Two equal side plates, 16 mm apart, form the mast that holds a drone's cage above its lidar. Datum: y runs aft from the aircraft's centre, z up from the deck. M3 pins join the plates through two feet at (58, 11) and (190, 11), and through a hollow spine at (−26, 127), (43, 127), (124, 94) and (176, 69). The first two spine pins also hold the cage rods' sockets, whose pads reach z = 135. The lidar rises to z = 91 and, with its plug, reaches back to y = 38. Its cable needs 10 mm more. A ceiling bump, less the rods' share, presses the pair down with 150 N at y = −35. Keep below z = 180. Quantity: 100 a year.

The crown must reach forward over the lidar with no leg in front of it, so the plate is a cantilever on two rear legs. The front leg starts at y = 50, 12 mm behind the lidar's plug.

The forward bar is 16 mm high, from z = 119 to 135, 28 mm above the lidar. At the leg the load has an 85 mm lever. Two plates of 2 mm have 171 mm³ between them, so 150 × 85 / 171 = 75 MPa. Phenolic laminate bears around 100 MPa. The margin is thin, though the spine between the plates helps.

Laminate at half the density of aluminium keeps weight low at the top of the aircraft. The outline is routed from sheet with all six 3.2 mm holes. Behind the front leg a sloping web runs down to the rear one, with an open arch beneath. The legs are 14 and 12 mm wide and stand on the deck, so the front one presses straight on it; the lift at the rear one goes through its foot. Corners have 2 mm radii.

The part in build123d (millimetres):

```python
"""Mast plate. Drawn flat: x is the aircraft's y, and y the height above the floor. The brief's z = 0, the deck's top, is at y = TOP = 167.9."""

from build123d import *

DECK_T, GAP, UNDER = 1.2, 37, 128.5
LOW = UNDER + DECK_T
HIGH = LOW + GAP
TOP = HIGH + DECK_T
M3_CLEAR = 3.2
MAST_T = 2
CROWN_Z = 303
CROWN_UNDER = 287
CROWN_Y = -52
MAST_KNEE, MAST_HEEL, MAST_ARCH = (72, CROWN_Z), (196, 238), [(184, 221), (64, 278)]
MAST_FOOT_Y = (58, 190)
MAST_FOOT_L = 12
CROWN_PINS = [(-26, 295), (43, 295), (124, 262), (176, 237)]
FOOT_PIN_Z = TOP + 11
MAST_PINS = CROWN_PINS + [(y, FOOT_PIN_Z) for y in MAST_FOOT_Y]

front, rear = [(y - MAST_FOOT_L / 2, y + MAST_FOOT_L / 2) for y in MAST_FOOT_Y]
with BuildPart() as plate:
    with BuildSketch() as side:
        Polygon((CROWN_Y, CROWN_UNDER), (front[0] - 2, CROWN_UNDER), (front[0] - 2, TOP), (front[1], TOP), *MAST_ARCH[::-1], (rear[0], TOP), (rear[1], TOP), MAST_HEEL, MAST_KNEE, (CROWN_Y, CROWN_Z), align=None)
        fillet(side.vertices(), 2)
        with Locations(*MAST_PINS):
            Circle(M3_CLEAR / 2, mode=Mode.SUBTRACT)
    extrude(amount=MAST_T)

result = plate.part
```
